Two of these walls form the sides of an open box that carries a 74 kg battery pack beside a vehicle's frame; 240 are needed a year. A 3 mm floor, which the pack is screwed to, is welded between the walls at their foot. A 3 mm upright back is welded between their inner edges, from the foot to 41.5 mm above the datum, and to the floor and the frame. Take as datum the wall's inner edge at half height. The frame offers an upright steel face there from 16 mm above the datum to 231 mm above it. The pack is 312 mm wide and 400 mm long and slides out sideways between the walls, whose outer faces are 375 mm apart. A flat door closes the box 428 mm out from the frame, with its top 206 mm above the datum. On this wall it takes two M6 screws, 150 mm above and below the datum and 17.5 mm in from the wall's outer face. A fender passes 229 mm above the datum. Jolts reach 3 g, in mud and spray.

The wall is a bracket and a door frame at once, so I cut it from 3 mm S235 sheet and fold one lip. It is welded to the frame and powder coated with it. At 240 a year a laser and a press brake need no special tool.

The plate is 428 mm long and 457 mm high. At 3 g each wall carries 1.1 kN about 218 mm out, or 240 N m. The welded height of 212 mm gives a section of 22,500 mm³, so the stress is only 11 MPa. A jolt fore and aft would bend the walls the weak way: alone, each has 212 × 3² / 6 = 318 mm³ there, and would see 750 MPa. So the floor and the back must take that push: 2.2 kN puts only 2 MPa of shear on the back's 369 × 3 mm.

The lip is 28 mm wide. Two lips leave 375 − 56 = 319 mm, so the 312 mm pack passes with 3.5 mm on each side. Its two 8.7 mm holes take self-clinching M6 nuts, because the inside can't be reached once the pack is in. The lip ends level with the door's top, 22 mm below the wall's. Cut edges are broken by 0.3 mm for the hands that slide the pack.

The model, in CadQuery:

```python
"""Battery wall. About the middle of its inner edge; its lip takes the door."""

from math import sqrt
import cadquery as cq

BEND_RADIUS = {1.5: 2, 2: 2.5, 3: 4, 4: 5}  # inside, by sheet thickness
EDGE_BREAK = 0.3  # brushed off the cut edges of large panels that a hand meets
CLINCH = {5: 6.4, 6: 8.7}  # holes for self-clinching nuts


def both(v):
    return (-v, v)


RAIL_X = 220
RAIL_W = 40
RAIL_OUT = RAIL_X + RAIL_W / 2
BOX_X, BOX_Y, BOX_Z, BOX_T, BOX_LIP = 668, (1075, 1450), (215, 672), 3, 28
BOX_MID = sum(BOX_Y) / 2
DOOR_TOP = 650
DOOR_SCREWS = [(y, sum(BOX_Z) / 2 + z) for y in both(170) for z in both(150)]

x, half = BOX_X - RAIL_OUT, (BOX_Z[1] - BOX_Z[0]) / 2
lip_half = half - BOX_Z[1] + DOOR_TOP
inner = BEND_RADIUS[BOX_T]
outer = inner + BOX_T
bend_x, bend_y = x - outer, outer  # centre of the bend

wall = (
    cq.Workplane("XY", origin=(0, 0, -half))
    .rect(bend_x, BOX_T, centered=False)
    .extrude(2 * half)
)

# the lip with its bend
lip = (
    cq.Workplane("XY", origin=(0, 0, -lip_half))
    .moveTo(bend_x, 0)
    .threePointArc((bend_x + outer / sqrt(2), bend_y - outer / sqrt(2)), (x, bend_y))
    .lineTo(x, BOX_LIP)
    .lineTo(x - BOX_T, BOX_LIP)
    .lineTo(x - BOX_T, bend_y)
    .threePointArc((bend_x + inner / sqrt(2), bend_y - inner / sqrt(2)), (bend_x, BOX_T))
    .close()
    .extrude(2 * lip_half)
)

nut_holes = (
    cq.Workplane("YZ", origin=(x, 0, 0))
    .pushPoints([(y + BOX_MID - BOX_Y[0], z - sum(BOX_Z) / 2) for y, z in DOOR_SCREWS[:2]])
    .circle(CLINCH[6] / 2)
    .extrude(-BOX_T)
)

# both sides of the cut outline are broken, but not the edges in line with the bend
result = (
    wall.union(lip)
    .cut(nut_holes)
    .edges("(|Z and (<X or >Y)) or |X or |Y")
    .filter(lambda edge: edge.Length() > BOX_T + EDGE_BREAK)
    .chamfer(EDGE_BREAK)
)
```
